Fixed support for a cat's food dish, which also holds the feed motor. Datum: column axis, post top = 0, +y to the rear.

- Post: hollow, radius 28, wall 1.4 mm at the top, four 5.5 mm bosses for 2.6 mm screws on radius 22 at 45°.
- Turning below: a ring gear within radius 39, top at -1.3; its arm, top at -5.6. Up to +23 the lure stays outside radius 78.
- Clutch at x 22.5: 11.5 across, up to +7.8. The pinion below it is 17.6 across, up to -1; the post's wall is cut away round it, 22 mm across.
- Dish: rim rests at +18.6; its inner lip has radius 73.2, the groove above it 73.7; floor underside +10.3; a 3 mm key at the rear. Over the motor it rises as a hollow mountain, inside radius 38.6 about the motor's axis at +31.7, with a food chute in front of y 18.6. It lifts off by hand.
- Feed motor: 12 x 10 mm, upright at y 31, face at +28.7, M1.6 screws at x ±4.5.
- On top, at +30.2, from the motor axis: 2 mm switch holes at (13.6, -5.25) and (13.6, 1.25); 2.2 mm cover screws at (-10.6, 0) and (20.8, 5.5); leads at (22, -3.5).
- Lead guard: a tray of 39.3 x 18.3 x 3 mm about (5.5, 31), pressed into the motor's opening from below. It keeps the leads off the gear, and the post holds it in.

Load: 50 N on the dish's edge, radius 75. Crumbs fall. 50,000 a year.

The dish overhangs the post by 47 mm, and only 1.3 mm separates this part from a turning gear, so stiffness decides. I mould it in ABS as a 2 mm bowl with twelve radial ribs up to +9.9, just under the dish's floor. A ring rib of radius 27.2 stands over the post's wall. The load's moment is 50 x 47 = 2,350 N mm, under 30 N on any screw. Behind, the motor's opening crosses the post's wall and the seat itself bears only to about y 22, so there it is 50 x 53 = 2,650 N mm, under 35 N on any screw. The sag is to be tested.

A turret with sides about 1.8 mm thick rises round the motor, with the screw holes, lead slot and two switch pegs in its top. A small dome covers the clutch. Below, a skirt of radius 48.7 hangs to -3.3 and keeps crumbs from the gear, 2.3 mm above the arm.

The rim reaches radius 73. Three beads, 10 mm long, stand out to 73.6 and catch the dish's lip by 0.4 mm, little enough to lift off by hand. A notch behind lets a fingertip under the dish, and a narrow one takes its key.

The model, in build123d:

```python
"""Dish seat. Heights are above the floor: the post's top, the brief's 0, is at z = 40.3."""

import math
from build123d import *

WALL = 2
DRAFT = 1
CLEAR_D = 2.9
BOSS_D = 5.5
SMALL_CLEAR_D = 2.5
POST_Z = 40.3
SEAT_SCREW_R = 22
MODULE = 1
PINION_TEETH = 15
RING_TEETH = 60
PINION_X = MODULE * (RING_TEETH - PINION_TEETH) / 2
SEAT_Z = POST_Z
SEAT = [(42, SEAT_Z), (52, 42.3), (62, 46.3), (69.5, 51.8), (73, 57.8)]
SEAT_BEAD_R, SEAT_TOP_Z, SKIRT_R, SKIRT_Z = 73.6, 58.9, 48.7, 37
SEAT_BEADS, SEAT_BEAD_L, THUMB_ANGLE, THUMB_W, THUMB_Z = 3, 10, 133.5, 22, 50.5  # short beads hold the dish; a fingertip lifts it at the notch behind
SEAT_RIBS, SEAT_RIB_T, SEAT_RIB_Z, SEAT_RING_RS = 12, 1.3, 50.2, (8, 27.2)
GUARD_H = 3
GUARD_INSET = 1.4
TURRET_X, TURRET_W, TURRET_L, TURRET_Z, TURRET_T = 5.5, 41, 20, 70.5, 1.5
DOME_R, DOME_Z = 11.6, 50.2  # covers the clutch
DISH_RIM_Z = 60.2
DISH_EDGE_Z = 57.1
TOWER_Y = 31
KEY_W = 3
N20_Z = TURRET_Z - TURRET_T
N20_SCREW_X = 4.5
INDEX_AT = (13.6, -2)
INDEX_PITCH = 6.5
WIRE_SLOT_AT = (22, -3.5)
HOOD_SCREWS = [(-10.6, 0), (20.8, 5.5)]


def tan(degrees):
    return math.tan(math.radians(degrees))


def polar(radius, degrees):
    return radius * math.cos(math.radians(degrees)), radius * math.sin(math.radians(degrees))


SEAT_SCREWS = [polar(SEAT_SCREW_R, 45 + 90 * k) for k in range(4)]


def section(*path, plane=Plane.XZ):
    """A closed sketch. A pair is a corner, a third number rounds it, and a list of pairs is a smooth curve."""
    runs = [[p[:2] for p in step] if isinstance(step, list) else [step[:2]] for step in path]
    with BuildSketch() as sketch:
        with BuildLine():
            for run, following in zip(runs, runs[1:] + runs[:1]):
                if len(run) > 1:
                    Spline(*run, tangents=[(0, 1), (-1, 0)] if run[-1][0] == 0 else [(1, 0), (0, -1)] if run[0][0] == 0 else None)
                if run[-1] != following[0]:
                    Line(run[-1], following[0])
        make_face()
        for step in path:
            if isinstance(step, tuple) and len(step) == 3:
                fillet(sketch.vertices().sort_by_distance(step[:2])[0], step[2])
    return plane * sketch.sketch


def turned(*path, arc=360):
    """The solid that a section sweeps about z; part of a turn lies evenly about +x."""
    with BuildPart() as part:
        revolve(section(*path, plane=Plane.XZ.rotated((0, 0, -(arc % 360) / 2))), Axis.Z, arc)
    return part.part


def inset(curve, wall):
    """The curve that runs one wall to the left of this one."""
    out = []
    for k, (r, z) in enumerate(curve):
        (r0, z0), (r1, z1) = curve[max(k - 1, 0)], curve[min(k + 1, len(curve) - 1)]
        run = math.hypot(r1 - r0, z1 - z0)
        out.append((r - wall * (z1 - z0) / run, z + wall * (r1 - r0) / run) if r else (0, z - wall))
    return out


def pin(d, z0, z1, draft=DRAFT, lead=0.0):
    """A round boss or core pin, d across at z0 and drafted toward z1, where it may have a lead-in."""
    r, way = d / 2 - abs(z1 - z0) * tan(draft), math.copysign(1, z1 - z0)
    tip = [(r, z1 - way * lead), (r - lead, z1)] if lead else [(r, z1)]
    return turned((0, z0), (d / 2, z0), *tip, (0, z1))


def bore(d, z0, z1, lead=0.3, draft=0.6):
    """A cored hole from z0 to z1, d across at half its depth, with a lead-in at z0."""
    taper = abs(z1 - z0) / 2 * tan(draft)
    return turned((0, z0), (d / 2 + taper + lead, z0), (d / 2 + taper, z0 + math.copysign(lead, z1 - z0)), (d / 2 - taper, z1), (0, z1))


def pad(w, length, z0, z1, radius=0.0, draft=DRAFT):
    """A rib or block, w by length at z0 and drafted toward z1."""
    with BuildPart() as part:
        for z, less in ((z0, 0), (z1, abs(z1 - z0) * tan(draft))):
            with BuildSketch(Plane.XY.offset(z)):
                RectangleRounded(w - 2 * less, length - 2 * less, radius - less) if radius else Rectangle(w - 2 * less, length - 2 * less)
        loft(ruled=True)
    return part.part


def turret(grow, z0, z1):
    """The feed motor's turret, placed from the motor's axis and grown sideways from its top's size."""
    grow += (TURRET_Z - z0) * tan(DRAFT)
    return Pos(TURRET_X, 0) * pad(TURRET_W + 2 * grow, TURRET_L + 2 * grow, z0, z1, 4 + grow)


def turret_mouth(grow, z0, z1):
    """The straight seat of the lead guard at the turret's foot."""
    grow += (TURRET_Z - SEAT_Z) * tan(DRAFT) - GUARD_INSET
    return Pos(TURRET_X, TOWER_Y) * pad(TURRET_W + 2 * grow, TURRET_L + 2 * grow, z0, z1, 4 + grow, 0)


def turret_room():
    return Pos(0, TOWER_Y) * turret(-1.8, SKIRT_Z, N20_Z) + turret_mouth(0, SKIRT_Z, SEAT_Z + GUARD_H)


def dome_room():
    return Pos(PINION_X, 0) * turned((0, SKIRT_Z), (DOME_R - 1.6, SKIRT_Z), (DOME_R - 1.9, DOME_Z - 1.6, 3), (0, DOME_Z - 1.6))


def seat_notch():
    """The notch at the back of the seat's rim, which clocks the dish."""
    return Pos(0, SEAT_BEAD_R - 1) * pad(KEY_W + 0.5, 8, SEAT_TOP_Z, DISH_EDGE_Z - 0.2)


def thumb_notch():
    """The notch in the seat's rim through which a fingertip lifts the dish."""
    with BuildPart() as notch:
        extrude(section((-THUMB_W / 2 + 2, THUMB_Z, 4), (THUMB_W / 2 - 2, THUMB_Z, 4), (THUMB_W / 2 + 1, DISH_RIM_Z), (-THUMB_W / 2 - 1, DISH_RIM_Z), plane=Plane.YZ.offset(SEAT[2][0])), amount=20, dir=(1, 0, 0))
    return Rot(0, 0, THUMB_ANGLE) * notch.part


(rim_r, rim_z), inside = SEAT[-1], inset(SEAT, WALL)[-2::-1]
with BuildPart() as seat:
    # ribs carry a paw on the dish's edge to the post
    with PolarLocations((SEAT_RING_RS[0] + rim_r) / 2, SEAT_RIBS):
        add(pad(rim_r - SEAT_RING_RS[0], SEAT_RIB_T + 0.1, SEAT_Z, SEAT_RIB_Z, draft=0.6))
    for r in SEAT_RING_RS:
        revolve(section((r - SEAT_RIB_T / 2 - 0.05, SEAT_Z), (r + SEAT_RIB_T / 2 + 0.05, SEAT_Z), (r + SEAT_RIB_T / 2 - 0.05, SEAT_RIB_Z), (r - SEAT_RIB_T / 2 + 0.05, SEAT_RIB_Z)), Axis.Z)
    add(turned((0, SEAT_Z + WALL / 2), inset(SEAT, WALL / 2), (0, rim_z)), mode=Mode.INTERSECT)
    revolve(section((0, SEAT_Z), SEAT, (rim_r, rim_z + 0.5), (rim_r - 0.3, SEAT_TOP_Z), [(rim_r - 1.4, SEAT_TOP_Z)] + inside[:-1] + [(SEAT[0][0], SEAT_Z + WALL)], (0, SEAT_Z + WALL)), Axis.Z)
    bead = turned((rim_r - 0.5, rim_z), (SEAT_BEAD_R, rim_z + 0.1), (SEAT_BEAD_R, rim_z + 0.5), (SEAT_BEAD_R - 0.5, SEAT_TOP_Z), (rim_r - 0.5, SEAT_TOP_Z), arc=math.degrees(SEAT_BEAD_L / rim_r))
    with PolarLocations(0, SEAT_BEADS, -90):
        add(bead)
    add(thumb_notch(), mode=Mode.SUBTRACT)
    # the turret, the dome over the clutch, and the skirt that shields the ring gear
    add(Pos(0, TOWER_Y) * turret(0, SEAT_Z + 1.6, TURRET_Z))
    add(Pos(PINION_X, 0) * turned((0, SEAT_Z + 1), (DOME_R + 0.1, SEAT_Z + 1), (DOME_R - 0.2, DOME_Z, 4.6), (0, DOME_Z)))
    add(turret_room(), mode=Mode.SUBTRACT)
    add(dome_room(), mode=Mode.SUBTRACT)
    revolve(section((SKIRT_R - 1.3, SKIRT_Z), (SKIRT_R - 0.1, SKIRT_Z), (SKIRT_R, SEAT_Z + WALL), (SKIRT_R - 1.4, SEAT_Z + WALL)), Axis.Z)
    add(pin(3.4, SEAT_Z, SKIRT_Z))  # takes the gate
    add(seat_notch(), mode=Mode.SUBTRACT)
    with Locations(*SEAT_SCREWS):
        add(pin(BOSS_D + 2.8, SEAT_Z, SEAT_Z - 1.8))
        add(bore(BOSS_D + 0.3, SEAT_Z - 1.8, SEAT_Z), mode=Mode.SUBTRACT)
        add(bore(CLEAR_D, SEAT_Z + WALL, SEAT_Z, 0.2), mode=Mode.SUBTRACT)
    with Locations((0, TOWER_Y)):
        add(bore(4.2, N20_Z, TURRET_Z), mode=Mode.SUBTRACT)  # N20 front: boss 4, two M1.6 at 9
        with Locations((-N20_SCREW_X, 0), (N20_SCREW_X, 0)):
            add(pin(1.8, N20_Z, TURRET_Z, 0), mode=Mode.SUBTRACT)
        with Locations(*HOOD_SCREWS):
            add(pin(SMALL_CLEAR_D, N20_Z, TURRET_Z, 0), mode=Mode.SUBTRACT)
        add(Pos(WIRE_SLOT_AT) * pad(3.2, 8.6, N20_Z, TURRET_Z, 1.2), mode=Mode.SUBTRACT)
        with Locations(*[(INDEX_AT[0], INDEX_AT[1] + side * INDEX_PITCH / 2) for side in (-1, 1)]):
            add(pin(1.9, TURRET_Z, TURRET_Z + 4.5, 0.5, 0.3))

result = seat.part
```
